The upper rear end of a driverless vehicle needs a skin, 50 a year. With x from mid-length, y from the centreline and z from the floor, it follows the outline of the cabinet above: flanks at y ±295, corners cut from x 556 to x 614 where y is ±237, and an end bowed at a 2,500 mm radius out to x 625. It fills the height from z 205 to the cabinet's skin at z 372.5, and meets the side skins' ends at x 517.5. Frame posts offer M4 threads in both flanks at x 528, z 236 and 339. A charging block's boss, 128 x 98 mm with 6 mm corners, comes through at y 0, z 286 and takes the dock's push itself. Warm air needs at least 4,000 mm² to leave.

The outline has a single curve and four corners, all upright, so one strip of sheet can follow it. I use 2 mm DC01: laser-cut flat, rolled to the bow, bent at the four corners and powder coated. A press tool can't pay back on 50 pieces.

Every opening is cut in the flat. The boss gets a 130 x 100 mm window, 1 mm clear all round, so the dock's push never reaches the skin. Air leaves by four slots of 100 x 11 mm, two on each side of the window, about 4,300 mm² together. They are short so that solid sheet remains between window and slots.

The strip is 166.5 mm high and stops 1 mm short of its neighbours above and at the sides. Two 4.5 mm holes in each flank take the M4 screws, so the nose pulls off to the rear.

The part in FreeCAD (millimetres):

```python
"""Rear nose."""

import math
import FreeCAD as App
import Part
from FreeCAD import Vector

HALF_W = 295  # over the side skins
NOSE_X = 614  # where the cut corners meet the bowed ends
CORNER = 58
BOW_ANGLE, BOW_R = 5.2, 2500  # the ends bow out to 625
SEAM_X = 518  # between side skins and noses
SEAM = 1  # gap between two skins
SKIN, BEND_R = 2, 2
SLOT_Z = (143, 205)  # the scanners look out between these heights
DECK_Z = 380
DECK_T = 8
VENT_Z = (255, 318)
VENT_W = 11
SKIN_SCREW_Z, SKIN_SCREW_OFF = (236, 339), 10  # each side of the seam
TOP_Z = DECK_Z - DECK_T
DOCK_WINDOW = (130, 100)
DOCK_Z = 286
REAR_VENT_Y, REAR_VENT_L = 150, 100
CLEAR = {3: 3.4, 4: 4.5, 5: 5.5, 6: 6.6, 8: 9, 10: 11}


def shifted(points, by):
    """A polyline moved to its left."""
    ways = [(b - a).normalize() for a, b in zip(points, points[1:])]
    lefts = [Vector(-w.y, w.x, 0) for w in ways]
    mitres = [lefts[0]] + [(a + b) / (1 + a.dot(b)) for a, b in zip(lefts, lefts[1:])] + [lefts[-1]]
    return [p + m * by for p, m in zip(points, mitres)]


def bent(points, radii, by=0):
    """The edges of a left-turning polyline with round corners, moved to its left."""
    corners = shifted(points, by)
    edges, start = [], corners[0]
    for a, b, c, r in zip(corners, corners[1:], corners[2:], radii):
        into, out = (b - a).normalize(), (c - b).normalize()
        half = into.getAngle(out) / 2
        radius = r - by
        tangent = radius * math.tan(half)
        first, last = b - into * tangent, b + out * tangent
        middle = b + (out - into).normalize() * (radius / math.cos(half) - radius)
        edges += [Part.LineSegment(start, first).toShape(), Part.Arc(first, middle, last).toShape()]
        start = last
    return edges + [Part.LineSegment(start, corners[-1]).toShape()]


def band(points, radii, near, far):
    """The section of a bent strip that lies between two distances to the left of a polyline."""
    a, b = shifted(points, near), shifted(points, far)
    first, last = [Part.LineSegment(a[i], b[i]).toShape() for i in (0, -1)]
    edges = bent(points, radii, near) + [last] + bent(points, radii, far)[::-1] + [first]
    return Part.Face(Part.Wire(edges))


BOW_TIP = NOSE_X + (HALF_W - CORNER) * math.tan(math.radians(BOW_ANGLE))
BOW_CENTRE = BOW_TIP - BOW_R / math.cos(math.radians(BOW_ANGLE))
END_RADII = [SKIN + BEND_R] * 2 + [BOW_R] + [SKIN + BEND_R] * 2
NOSE_START = SEAM_X + SEAM / 2


def end_line(x):
    half = [(x, -HALF_W), (NOSE_X - CORNER, -HALF_W), (NOSE_X, CORNER - HALF_W)]
    points = half + [(BOW_TIP, 0)] + [(u, -v) for u, v in half[::-1]]
    return [Vector(u, v, 0) for u, v in points]


def window(y, z, r, depth):
    """A cutter with round corners for an opening in the middle of the bowed end."""
    corner = Vector(BOW_CENTRE + BOW_R + 1 - depth, y[0], z[0])
    box = Part.makeBox(depth, y[1] - y[0], z[1] - z[0], corner)
    return box.makeFillet(r, [e for e in box.Edges if abs(e.Length - depth) < 1e-6])


def slot(y, z, length, width, depth):
    """A cutter for a slot that lies along the bowed end."""
    x, r = BOW_R - depth, width / 2
    s = length / 2 - r
    edges = [
        Part.LineSegment(Vector(x, -s, z - r), Vector(x, s, z - r)).toShape(),
        Part.Arc(Vector(x, s, z - r), Vector(x, s + r, z), Vector(x, s, z + r)).toShape(),
        Part.LineSegment(Vector(x, s, z + r), Vector(x, -s, z + r)).toShape(),
        Part.Arc(Vector(x, -s, z + r), Vector(x, -s - r, z), Vector(x, -s, z - r)).toShape(),
    ]
    cutter = Part.Face(Part.Wire(edges)).extrude(Vector(2 * depth, 0, 0))
    angle = math.degrees(math.asin(y / BOW_R))
    turn = App.Rotation(Vector(0, 0, 1), angle)
    return cutter.transformed(App.Placement(Vector(BOW_CENTRE, 0, 0), turn).toMatrix())


def upper_nose():
    z0, z1 = SLOT_Z[1], TOP_Z - SEAM / 2
    section = band(end_line(NOSE_START), END_RADII, 0, SKIN)
    section.translate(Vector(0, 0, z0))
    nose = section.extrude(Vector(0, 0, z1 - z0))
    # each drill runs through both sides
    drills = [
        Part.makeCylinder(CLEAR[4] / 2, 2 * HALF_W + 2, Vector(SEAM_X + SKIN_SCREW_OFF, -HALF_W - 1, z), Vector(0, 1, 0))
        for z in SKIN_SCREW_Z
    ]
    return nose.cut(drills)


def make_rear_nose():
    w, h = DOCK_WINDOW
    cutters = [slot(s * REAR_VENT_Y, z, REAR_VENT_L, VENT_W, 10) for s in (-1, 1) for z in VENT_Z]
    cutters.append(window((-w / 2, w / 2), (DOCK_Z - h / 2, DOCK_Z + h / 2), 6, 10))
    return upper_nose().cut(cutters)


result = make_rear_nose()
Part.show(result)
```
